A servo motor's stator is a ring of twelve equal segments, each one tooth with its share of the yoke, wound before the ring is closed. Design the sheet from which the segments are stacked.

- Ring: 55.09 mm outside, squeezed by a frame that is shrunk on. Stack 50 mm long.
- Rotor: 35 mm across, ten poles, on the same axis. Keep at least 0.4 mm clear.
- Coil on each tooth: 52 turns of 0.475 mm wire over a 0.2 mm liner, 0.6 mm from the next coil.
- Field: 250 Hz at rated speed, 375 Hz at most.
- Sheets of a segment must hold together for winding, and segments must line up with their neighbours when closed.
- The whole is potted later. Low cost matters more than the last watt of loss.
- 12 million sheets a year.

Twelve million a year calls for a progressive die that also stacks. Each sheet but a segment's first has two half-sheared pegs, 1.2 mm across and 0.25 mm high, which press into the sheet below and hold the segment together. Pegs on all sheets would also hook each segment to the one before, and none would leave the press on its own. So the die has punches that act once in 100 strokes: the first sheet of each segment gets two 1.2 mm holes right through in place of its pegs, and the second sheet's pegs press into them. The model builds both sheets, and shows the one with pegs.

The sheet is 0.5 mm M400-50A, 100 to a segment. At 0.35 mm it would take 143, for less loss at 250 Hz.

The tooth is 4.4 mm wide. Its flux splits both ways into the yoke, which therefore needs half of that; it has 2.2 mm at the joint, its thinnest place. Between tip and yoke 5.5 mm of depth remain. With liner and gaps taken off, that gives the coil about 15 mm² a side for 9.2 mm² of copper.

The bore is 36 mm, an air gap of 0.5 mm. Tooth tips stand 2 mm apart. A round tongue of 0.5 mm radius on one joint face enters a groove in the next with 0.02 mm of play, and lines up the ring.

The model, in FreeCAD:

```python
"""Lamination. One sheet of a segment: a tooth with its twelfth of the yoke.

It is drawn with its pegs up (+z); in the die they point down.
The first sheet of a segment, first_sheet, has holes in their place.
"""

import math
import FreeCAD as App
import Part
from FreeCAD import Vector

SHRINK = 0.09  # the ring of segments is this much over the frame's bore, and still tight with the frame at 100 C
MAIN_BORE = 55
SLOTS = 12
SLOT_HALF = math.radians(180 / SLOTS)
STATOR_OD = MAIN_BORE + SHRINK
STATOR_BORE = 36
LAMINATION_T = 0.5
TOOTH_W = 4.4
SLOT_TOP = 19  # along the tooth, from the axis
SLOT_FLOOR = 24.5
SLOT_MOUTH = 2
SLOT_R = 0.4
JOINT_R, TONGUE_R, TONGUE_PLAY = 26.45, 0.5, 0.02  # tongue and groove between two segments
INTERLOCKS = [(21, 0), (25.6, 0)]  # half-sheared pegs, which the die presses into the sheet before
INTERLOCK_D, INTERLOCK_H = 1.2, 0.25


def polar(radius, angle):
    return Vector(radius * math.cos(math.radians(angle)), radius * math.sin(math.radians(angle)), 0)


def discs(diameter, places, z, height):
    return [Part.makeCylinder(diameter / 2, height, Vector(x, y, z)) for x, y in places]


def by_joint(along, off):
    """A point so far along a tooth, which lies on +x, and so far off the joint with its neighbour on +y."""
    return Vector(along, along * math.tan(SLOT_HALF) - off / math.cos(SLOT_HALF), 0)


def joint_arc(radius, angle):
    """Start, middle and end of a half circle on a joint, from the inside out, bulging to +y."""
    return (polar(JOINT_R - radius, angle),
            polar(JOINT_R, angle) + polar(radius, angle + 90),
            polar(JOINT_R + radius, angle))


TIP_ANGLE = math.degrees(SLOT_HALF - math.asin(SLOT_MOUTH / STATOR_BORE))
TOOTH_SIDE = [  # from the bore to the yoke's joint
    polar(STATOR_BORE / 2, TIP_ANGLE), by_joint(SLOT_TOP, SLOT_MOUTH / 2),
    Vector(SLOT_TOP, TOOTH_W / 2, 0), Vector(SLOT_FLOOR, TOOTH_W / 2, 0), by_joint(SLOT_FLOOR, 0),
]

other_side = [Vector(p.x, -p.y, 0) for p in TOOTH_SIDE]
tongue = joint_arc(TONGUE_R, 180 / SLOTS)
groove = joint_arc(TONGUE_R + TONGUE_PLAY, -180 / SLOTS)
rim = [polar(STATOR_OD / 2, angle) for angle in (-180 / SLOTS, 0, 180 / SLOTS)]
outline = Part.Wire([
    *Part.makePolygon([*other_side, groove[0]]).Edges,
    Part.Arc(*groove).toShape(),
    Part.LineSegment(groove[2], rim[0]).toShape(),
    Part.Arc(*rim).toShape(),
    Part.LineSegment(rim[2], tongue[2]).toShape(),
    Part.Arc(*reversed(tongue)).toShape(),
    *Part.makePolygon([tongue[0], *TOOTH_SIDE[::-1]]).Edges,
    Part.Arc(TOOTH_SIDE[0], Vector(STATOR_BORE / 2, 0, 0), other_side[0]).toShape(),
])
blank = Part.Face(outline).extrude(Vector(0, 0, LAMINATION_T))

slot_corners = [Vector(x, y, LAMINATION_T / 2)
                for x in (SLOT_TOP, SLOT_FLOOR) for y in (-TOOTH_W / 2, TOOTH_W / 2)]
blank = blank.makeFillet(SLOT_R, [
    e for e in blank.Edges
    if any(e.CenterOfMass.distanceToPoint(corner) < 1e-4 for corner in slot_corners)
])

# one in 100; without pegs it doesn't hook to the segment before
first_sheet = blank.cut(discs(INTERLOCK_D, INTERLOCKS, 0, LAMINATION_T))

lamination = blank.multiFuse(discs(INTERLOCK_D, INTERLOCKS, LAMINATION_T, INTERLOCK_H))
lamination = lamination.cut(discs(INTERLOCK_D, INTERLOCKS, 0, INTERLOCK_H)).removeSplitter()

result = lamination  # for the first sheet, take first_sheet
Part.show(result)
```
